When the piezo actuator in this gas valve lengthens, it must lift the tube round it by 0.05 mm. The part to design closes the tube's top and takes the actuator's thrust. A fitter turns it under flow to set the voltage at which the valve opens, then jams it. Heights are from the tube's end.

- Tube: outside thread 14 × 0.5 mm, 12 mm long.
- Lock nut on the same thread: its upper face comes to about −5.5 mm.
- Thrust bearing: 12 mm outside, 6 mm bore, 4.5 mm high. It needs centring; its top face lies at about 6.5 mm and pushes up with 307 N.
- Two actuator leads leave upward along the axis in a 4 mm sleeve and must not chafe.
- Room: 11 mm radius round the axis, up to height 10 mm.
- Indoor air, 5 to 50 °C.
- Each of the 4,000 units a year is set by hand.

Setting is the demanding job: the whole lift is 0.05 mm, and on a 0.5 mm pitch that is a tenth of a turn, or 36°. A fitter can divide that with a spanner, so I give the nut a hexagon 18 mm across flats. It leaves 2 mm of wall outside the thread.

The thread is 7 mm long and about 5 mm of it is engaged. A 1.3 mm relief behind it lets the threading tool run out. 

Above the relief a 12.1 mm pocket centres the bearing with 0.05 mm of play all round, and a 2 mm roof takes its thrust. The roof has a 6 mm hole for the leads, with its outer edge chamfered so that it does not cut the sleeve.

The nut is turned from 303 stainless steel, which threads cleanly. At 14 mm high and 20 mm over the corners it stays inside the room.

The part in FreeCAD (millimetres):

```python
"""Cap nut. Its lower face lies on z = 0, about 5.5 mm below the tube's end; the roof is at the top."""

import math

import FreeCAD as App
import Part
from FreeCAD import Vector

TUBE_THREAD = (14, 0.5)
THRUST_BORE = 6
THRUST_POCKET = 12.1
NUT_AF = 18
NUT_CORNERS = 20
CAP_NUT_H = 14
CAP_NUT_ROOF = 2
CAP_NUT_THREAD_L = 7
CAP_NUT_RELIEF = (14.2, 1.3)
LEAD_CHAMFER = 0.5
HEX_CHAMFER = 1.1


def rod(d, start, end):
    return Part.makeCylinder(d / 2, end - start, Vector(0, 0, start))


def hexagon(af, corners, start, end, edge=HEX_CHAMFER):
    """A hexagon with turned and chamfered corners."""
    turned = rod(corners, start, end)
    rims = [e for e in turned.Edges if isinstance(e.Curve, Part.Circle)]
    turned = turned.makeChamfer(edge, rims)
    # Turn the seam away from the corners, to the middle of a flat
    turned = turned.rotated(Vector(0, 0, 0), Vector(0, 0, 1), 30)

    r = af / 2 / math.cos(math.radians(30))
    points = [Vector(r * math.cos(math.radians(60 * i)), r * math.sin(math.radians(60 * i)), start)
              for i in range(6)]
    profile = Part.Face(Part.makePolygon(points + points[:1]))
    return turned.common(profile.extrude(Vector(0, 0, end - start)))


nut = hexagon(NUT_AF, NUT_CORNERS, 0, CAP_NUT_H)
nut = nut.cut(rod(TUBE_THREAD[0], 0, CAP_NUT_THREAD_L))
nut = nut.cut(rod(CAP_NUT_RELIEF[0], CAP_NUT_THREAD_L, CAP_NUT_THREAD_L + CAP_NUT_RELIEF[1]))
nut = nut.cut(rod(THRUST_POCKET, 0, CAP_NUT_H - CAP_NUT_ROOF))
nut = nut.cut(rod(THRUST_BORE, 0, CAP_NUT_H))
nut = nut.cut(Part.makeCone(THRUST_BORE / 2, THRUST_BORE / 2 + LEAD_CHAMFER, LEAD_CHAMFER,
                            Vector(0, 0, CAP_NUT_H - LEAD_CHAMFER)))

result = nut
Part.show(result)
```
